This lower shell closes a small quadcopter's body and houses its cell. Datum: body centre on the ground under the standing craft, nose to -y, z up, in mm.
- Meets the frame at z 17, along arcs of radius 17 about (±26.5, ±24), between y -27.5 and 29.6 and x ±22.8. Four struts, 2.4 wide at this edge and with leads alongside, cross it at 30° to x.
- Frame underside at z 19.2, with 1.4 holes at (±13.2, ±4.9).
- Cell 17 x 30 x 7, centred, underside at z 8, changed from below. Its 5.6 x 3 x 11 connector stows above it.
- Door 1 thick: 0.8 pin along x at y -18.4, z 7.5; M1.6 screw at (0, 18.6).
- Receivers 5 x 4 x 2 with 3.2 lenses: one forward at z 10.9, one down at (14.6, 0).
- Three 4.4 round lamp sleeves on the seam, at both sides and aft.
- Air for a pressure sensor.
- 1 m falls, 30 g craft.
- 100,000 a year.

This shell is large for a 30 g craft, so its wall decides much of the mass. I mould it in PP, which is light and survives falls, 0.7 mm thick. The sides narrow from the seam to a floor at z 6, which gives the mould its draft.

The cell's bay is 31.2 mm long for the 30 mm cell, with a bevelled lead-in. An arch about 6 mm wide spans the cell and keeps it off what lies above. Aft of it a hood and rails form the connector's pocket.

Screw wells rise from the floor to a 0.8 mm seat under the frame, so short screws reach through. The door's screw gets a boss with a pressed-in brass insert, since PP threads would wear with every change of cell.

Notches in the rim pass the struts and leads, and also locate the shell. Only the forward receiver's eye and the two seats of the hinge pin lie across the pull; three slides form them. Two slots of 1.2 x 3 mm in the tail let air in.

The part in build123d (millimetres):

```python
"""Belly."""

import functools
import math
from build123d import *

ROTOR_X, ROTOR_Y = 26.5, 24
ROTORS = [("front right", -1, -1, 30, 1, -55), ("front left", 1, -1, 150, -1, 33), ("rear left", 1, 1, 210, 1, -10), ("rear right", -1, 1, 330, -1, -31)]
FLOOR_Z = 6  # underside of the belly
BELLY_SEAM = 17
BAND_Z = 19.2
WALL = 0.8
THIN_WALL = 0.7
DRAFT, LEAST_DRAFT = 1, 0.6
SHUT_OFF = 3  # the lean of faces on which a mould's halves shut on each other
BORE_R = 17
STRUT_Z = 16
INNER_TAB_W = 2.4
LEAD_BESIDE = 1.85
TAIL_Y = 29.6
CHIN_Y, CHIN_FOOT_Y, LOBE_X, LOBE_FOOT_X = -27.5, -23.6, 22.8, 18.4
BELLY_FOOT = [(8, CHIN_FOOT_Y), (10.9, -14.5), (LOBE_FOOT_X, -5), (LOBE_FOOT_X, 5), (10.9, 14.5), (8.4, TAIL_Y - 0.4)]
CHIN_CORNER, TAIL_CORNER, LOBE_CORNER, BELLY_EDGE = 3.5, 5, 3, 1.2
TAIL_KNEE_Z, TAIL_FOOT_Y = 13.4, 21.5
BODY_SCREW_X = 13.2
BODY_SCREW_Y = 4.9
BODY_SCREW_D = 1.2
WELL_D = 2.7
SCREW_PLAY = 0.2
BODY_SCREWS = [(sx * BODY_SCREW_X, sy * BODY_SCREW_Y) for sx in (-1, 1) for sy in (-1, 1)]
BODY_SCREW_Z = BAND_Z - WALL
SLEEVE_D = 4.4
SLEEVE_L = 4.6
BELLY_EYES = [((-LOBE_X - 1, 0, BELLY_SEAM), (-1, 0, 0)), ((LOBE_X + 1, 0, BELLY_SEAM), (1, 0, 0)), ((0, TAIL_Y + 1.3, BELLY_SEAM), (0, 1, 0))]
CHIN_EYE_Z, CHIN_BEZEL_D, CHIN_BEZEL_H, CHIN_DISH_D, LENS_D, RECEIVER_Y = 10.9, 6, 0.4, 4.6, 3.2, -23.4
RECEIVER_W = 5
LENS_SEAT = 3.15
RECEIVER_PAD_Y = RECEIVER_Y - 0.1
FLOOR_EYE_X = 14.6
CELL_T = 7
CELL_Z = 8
CELL_TOP = CELL_Z + CELL_T
BAY_X, BAY_Y, BAY_LEAD, STOP_X, STOP_TOP = 9.1, 15.6, 0.6, 6.2, 11
ARCH_Y, ARCH_W = 1.1, 6.2
DOOR_T = 1
DOOR_GAP = 0.3
DOOR_SWING = 100
HINGE_Y = -18.4
KNUCKLE_R = 1.5
KNUCKLE_X = 4
PIN_D = 0.8
HINGE_Z = FLOOR_Z + KNUCKLE_R
LOCK_Y = 18.6
LOCK_EAR_R = 2.2
LOCK_BOSS_D = 5.2
LOCK_D = 1.6
LOCK_THREAD = 2.5
INSERT_D, INSERT_L, INSERT_TIGHT = 2.6, 2.5, 0.08
INSERT_Z = FLOOR_Z + DOOR_T + LOCK_THREAD + 0.1  # the loosened screw's thread has room between door and insert
VENT_X, VENT_Y, VENT_W, VENT_L = 3, 24, 1.2, 3
BT_W = 5.6
BT_T = 3
BT_L = 5.5
BT_PLAY = 0.2
BT_Y = BAY_Y - BT_PLAY - BT_L
POCKET_W, HOOD_Y, HOOD_L, RAIL_H, RAIL_END, TUNNEL_W, TUNNEL_H = 6.3, 5.7, 3.6, 2.4, 15.1, 3.8, 2.5
UP = (Align.CENTER, Align.CENTER, Align.MIN)


def lean(height, angle=DRAFT):
    return height * math.tan(math.radians(angle))


def duct_place(rotor, z=0.0):
    """A rotor's axis, with x along its inner strut."""
    return Location((rotor[1] * ROTOR_X, rotor[2] * ROTOR_Y, z), rotor[3])


def lead_side(rotor):
    """The side of the inner strut on which the motor's leads run."""
    return rotor[1] * rotor[2]


def eye_plane(eye):
    """The face of an eye's sleeve: z looks out, x lies level."""
    return Plane(eye[0], x_dir=Vector(0, 0, 1).cross(Vector(eye[1])), z_dir=eye[1])


def on_rings(radius, front, side, tail=TAIL_Y):
    """The points of a plan whose four arcs follow the rings at that radius."""
    at_y = lambda y: (ROTOR_X - math.sqrt(radius**2 - (abs(y) - ROTOR_Y) ** 2), y)
    lobe = ROTOR_Y - math.sqrt(radius**2 - (ROTOR_X - side) ** 2)
    return [at_y(front), at_y(-BAY_Y), (side, -lobe), (side, lobe), at_y(BAY_Y), at_y(tail)]


def body_plan(points, inset=0.0, lobe_corner=LOBE_CORNER):
    """The four-pointed plan of the body between the rings."""
    with BuildSketch() as plan:
        with BuildLine():
            for sx in (1, -1):
                half = [(sx * x, y) for x, y in points]
                ThreePointArc(*half[:3])
                Line(*half[2:4])
                ThreePointArc(*half[3:])
            for x, y in (points[0], points[-1]):
                Line((-x, y), (x, y))
        make_face()
        fillet([v for v in plan.vertices() if v.Y < -BAY_Y], CHIN_CORNER)
        fillet([v for v in plan.vertices() if v.Y > BAY_Y], TAIL_CORNER)
        if lobe_corner:
            fillet([v for v in plan.vertices() if abs(v.X) > points[2][0] - 0.01], lobe_corner)
        if inset:
            offset(amount=-inset, kind=Kind.INTERSECTION)
    return plan.sketch.face()


SEAM_PLAN = on_rings(BORE_R, CHIN_Y, LOBE_X)


def eye_seat(eye):
    """The room that a sleeve takes in a seam. Outside the skin it runs out in a cone."""
    radius = SLEEVE_D / 2 + 0.03
    return eye_plane(eye).location * turned((0, -SLEEVE_L), (radius, -SLEEVE_L), (radius, 0), (0, radius))


@functools.cache
def belly_body(wall):
    """The belly's outside as one solid; with a wall, the room inside it."""
    with BuildPart() as body:
        loft([Pos(0, 0, FLOOR_Z) * body_plan(BELLY_FOOT, wall), Pos(0, 0, BELLY_SEAM) * body_plan(SEAM_PLAN, wall)], ruled=True)
        ramp = Vector(0, FLOOR_Z - TAIL_KNEE_Z, TAIL_Y - TAIL_FOOT_Y).normalized()
        split(bisect_by=Plane((0, TAIL_FOOT_Y, FLOOR_Z), z_dir=ramp).offset(wall))
        if wall:
            split(bisect_by=Plane.XY.offset(FLOOR_Z + wall))
        under = [f for f in body.faces() if f.normal_at().Z < -0.6]
        fillet({e for f in under for e in f.edges()}, BELLY_EDGE - wall)
    return body.part


def door_plan(gap):
    """The door in plan, with the hinge's tongue and the screw's ear; with a gap, its opening."""
    with BuildSketch() as plan:
        RectangleRounded(2 * (BAY_X - DOOR_GAP + gap), 2 * (BAY_Y - DOOR_GAP + gap), 1 + gap)
        front = HINGE_Y - (KNUCKLE_R * math.tan(math.radians(DOOR_SWING / 2)) if gap else 0)
        Rectangle(2 * (KNUCKLE_X + gap), -front, align=(Align.CENTER, Align.MAX))
        SlotCenterPoint((0, LOCK_Y / 2), (0, LOCK_Y), 2 * (LOCK_EAR_R + gap))
    return plan.sketch.face()


def door_opening():
    """The opening, with a lead-in for the cell."""
    with BuildPart() as opening:
        extrude(Pos(0, 0, FLOOR_Z) * door_plan(DOOR_GAP), DOOR_T, dir=(0, 0, 1))
        with BuildSketch(Plane.YZ):
            with Locations((0, FLOOR_Z)):
                Trapezoid(2 * (BAY_Y + BAY_LEAD), 2 * BAY_LEAD, 45, align=(Align.CENTER, Align.MIN))
        extrude(amount=BAY_X - 1, both=True)
    return opening.part


def drafted_block(width, front, rear, high):
    """A block that stands on the level of the cell's top, or hangs from it. It widens downward."""
    with BuildPart() as block:
        with BuildSketch(Plane.XY.offset(CELL_TOP)):
            with Locations((0, (front + rear) / 2)):
                Rectangle(width, rear - front)
        extrude(amount=high, taper=math.copysign(SHUT_OFF, high))
    return block.part


def bay(wall):
    """The room for the cell, for its connector and for the leads to that; with a wall, the arch, hood and rails round them. All is open below and aft."""
    width, front = POCKET_W + 2 * wall, BT_Y - BT_L - (POCKET_W - BT_W) / 2 - wall
    with BuildPart() as room:
        with BuildSketch(Plane.XZ.offset(-ARCH_Y)):
            with Locations((0, FLOOR_Z + wall / 2)):
                Trapezoid(2 * (BAY_X + wall), CELL_TOP + wall / 2 - FLOOR_Z, 90 - DRAFT, align=(Align.CENTER, Align.MIN))
        extrude(amount=ARCH_W / 2 + 1, both=True)
        if wall:
            # The arch's ends lean, since the mould shuts flush with them
            with BuildSketch(Plane.YZ):
                with Locations((ARCH_Y, FLOOR_Z)):
                    Trapezoid(ARCH_W + 2 * lean(CELL_TOP - FLOOR_Z, SHUT_OFF), BELLY_SEAM - FLOOR_Z, 90 - SHUT_OFF, align=(Align.CENTER, Align.MIN))
            extrude(amount=2 * BAY_X, both=True, mode=Mode.INTERSECT)
            add(drafted_block(TUNNEL_W + 2 * wall, ARCH_Y - ARCH_W / 2, BT_Y - BT_L, TUNNEL_H + wall))
            add(drafted_block(width, HOOD_Y, HOOD_Y + HOOD_L, BT_T + 2 * BT_PLAY + wall))
            add(drafted_block(width, front, RAIL_END, RAIL_H))
        else:
            add(drafted_block(TUNNEL_W, ARCH_Y - ARCH_W / 2 - 1, BT_Y, TUNNEL_H))
            add(drafted_block(width, front, BAY_Y, BT_T + 2 * BT_PLAY))
    return room.part


def lock_bore():
    """The way for the door's screw, up to the floor on which its insert stands."""
    return turned((0, FLOOR_Z), (LOCK_D / 2 + 0.7, FLOOR_Z), (LOCK_D / 2 + 0.6, INSERT_Z - WALL - 0.4), (LOCK_D / 2 + 0.1, INSERT_Z - WALL), (LOCK_D / 2 + 0.1, INSERT_Z), (0, INSERT_Z))


def screw_wells(wall):
    """The wells for the body screws' heads; with a wall, the tubes round them."""
    foot, top = (FLOOR_Z + WALL / 2, BAND_Z) if wall else (FLOOR_Z, BODY_SCREW_Z)
    with BuildPart() as wells:
        with Locations(*[(x, y, foot) for x, y in BODY_SCREWS]):
            Cone(WELL_D / 2 + wall + lean(top - foot, LEAST_DRAFT), WELL_D / 2 + wall, top - foot, align=UP)
    return wells.part


def chin_plane():
    """The chin's face at the receiver."""
    slope = Vector(0, CHIN_Y - CHIN_FOOT_Y, BELLY_SEAM - FLOOR_Z)
    at = Vector(0, CHIN_FOOT_Y, FLOOR_Z) + slope * ((CHIN_EYE_Z - FLOOR_Z) / slope.Z)
    return Plane(at, x_dir=(1, 0, 0), z_dir=Vector(1, 0, 0).cross(slope))


def belly_fittings():
    """What stands on the floor and runs into the walls: cell stops, hinge lugs, the door screw's boss and the receiver's pad."""
    with BuildPart() as fittings:
        with BuildSketch(Plane.XY.offset(FLOOR_Z)):
            with Locations(*[(sx * (STOP_X + 4), sy * (BAY_Y + 0.5)) for sx in (-1, 1) for sy in (-1, 1)]):
                Rectangle(8, 1)
        extrude(amount=STOP_TOP - FLOOR_Z, taper=DRAFT)
        with BuildSketch(Plane.XY.offset(FLOOR_Z)):
            with Locations((0, LOCK_Y)):
                Circle(LOCK_EAR_R + DOOR_GAP + WALL)
                Rectangle(2 * (LOCK_EAR_R + DOOR_GAP + WALL), LOCK_Y - BAY_Y, align=(Align.CENTER, Align.MAX))
            Rectangle(2 * BAY_X, 2 * BAY_Y, mode=Mode.SUBTRACT)
        extrude(amount=DOOR_T + WALL)
        with Locations((0, LOCK_Y, FLOOR_Z)):
            Cone(LOCK_BOSS_D / 2 + lean(INSERT_Z + INSERT_L - FLOOR_Z), LOCK_BOSS_D / 2, INSERT_Z + INSERT_L - FLOOR_Z, align=UP)
        with BuildSketch(Plane.YZ):
            with Locations((HINGE_Y, HINGE_Z)):
                Circle(PIN_D / 2 + THIN_WALL)
                Rectangle(PIN_D + 2 * THIN_WALL, KNUCKLE_R, align=(Align.CENTER, Align.MAX))
        extrude(amount=2 * BAY_X, both=True)
        with BuildSketch(Plane.XY.offset(CHIN_EYE_Z + RECEIVER_W / 2)):
            with Locations((0, RECEIVER_PAD_Y)):
                Rectangle(RECEIVER_W, 4, align=(Align.CENTER, Align.MAX))
        extrude(amount=FLOOR_Z - CHIN_EYE_Z - RECEIVER_W / 2, taper=-LEAST_DRAFT)
        add(belly_body(WALL / 2), mode=Mode.INTERSECT)
    return fittings.part


def strut_notches():
    """The rim's notches for the inner struts and the leads beside them; they also locate the belly."""
    with BuildPart() as notches:
        for rotor in ROTORS:
            near, far = -INNER_TAB_W / 2 - 0.15, LEAD_BESIDE + 0.9
            with BuildSketch(duct_place(rotor, STRUT_Z - 0.15)):
                with Locations((BORE_R - 1, lead_side(rotor) * (near + far) / 2)):
                    Rectangle(3, far - near, align=(Align.MIN, Align.CENTER))
            extrude(amount=2, taper=-SHUT_OFF)
    return notches.part


@functools.cache
def make_belly():
    with BuildPart() as belly:
        add(belly_body(0))
        add(belly_body(THIN_WALL), mode=Mode.SUBTRACT)
        add([belly_fittings(), bay(THIN_WALL), screw_wells(THIN_WALL)])
        add([bay(0), screw_wells(0), strut_notches(), *map(eye_seat, BELLY_EYES)], mode=Mode.SUBTRACT)
        with Locations(*[(x, y, BODY_SCREW_Z) for x, y in BODY_SCREWS]):
            Cylinder((BODY_SCREW_D + SCREW_PLAY) / 2, 2, align=UP, mode=Mode.SUBTRACT)
        # Door opening, the gap between the hinge lugs, and the seats of the hinge pin
        add(door_opening(), mode=Mode.SUBTRACT)
        with Locations((0, HINGE_Y - KNUCKLE_R - 0.2, FLOOR_Z)):
            Box(2 * (KNUCKLE_X + DOOR_GAP), 4 * KNUCKLE_R, 2 * KNUCKLE_R, align=(Align.CENTER, Align.MIN, Align.MIN), mode=Mode.SUBTRACT)
        with Locations((0, HINGE_Y, HINGE_Z)):
            Cylinder(PIN_D / 2, 4 * BAY_X, rotation=(0, 90, 0), mode=Mode.SUBTRACT)
        # The way for the door's screw, and its insert's seat with a lead-in
        with Locations((0, LOCK_Y)):
            add(lock_bore(), mode=Mode.SUBTRACT)
        with Locations((0, LOCK_Y, INSERT_Z + INSERT_L)):
            CounterSinkHole((INSERT_D - INSERT_TIGHT) / 2, INSERT_D / 2 + 0.2, INSERT_L)
        # The receiver's bezel, dish and lens seat
        with BuildSketch(chin_plane().offset(-WALL / 2)):
            Circle(CHIN_BEZEL_D / 2)
        extrude(amount=(WALL / 2 + CHIN_BEZEL_H) / -chin_plane().z_dir.Y, dir=(0, -1, 0))
        with Locations(Plane(chin_plane().origin + Vector(0, 0.3, 0), z_dir=(0, -1, 0))):
            Cone(LENS_D / 2, CHIN_DISH_D / 2 + 0.3, 1.6, align=UP, mode=Mode.SUBTRACT)
            Cylinder(LENS_SEAT / 2, 2 * (RECEIVER_Y - chin_plane().origin.Y), mode=Mode.SUBTRACT)
        with Locations((FLOOR_EYE_X, 0, FLOOR_Z)):
            Cylinder(LENS_SEAT / 2, THIN_WALL, align=UP, mode=Mode.SUBTRACT)
        # Vents for the barometer, through which the status lamps shine
        with BuildSketch(Plane.XY.offset(FLOOR_Z)):
            with Locations((-VENT_X, VENT_Y), (VENT_X, VENT_Y)):
                SlotOverall(VENT_L, VENT_W, rotation=90)
        extrude(amount=TAIL_KNEE_Z - FLOOR_Z - 1, mode=Mode.SUBTRACT)
    return belly.part


def turned(*outline):
    """A round part from its half section, as radius and height."""
    with BuildPart() as part:
        with BuildSketch(Plane.XZ):
            Polygon(*outline, align=None)
        revolve(axis=Axis.Z)
    return part.part


result = make_belly()
```
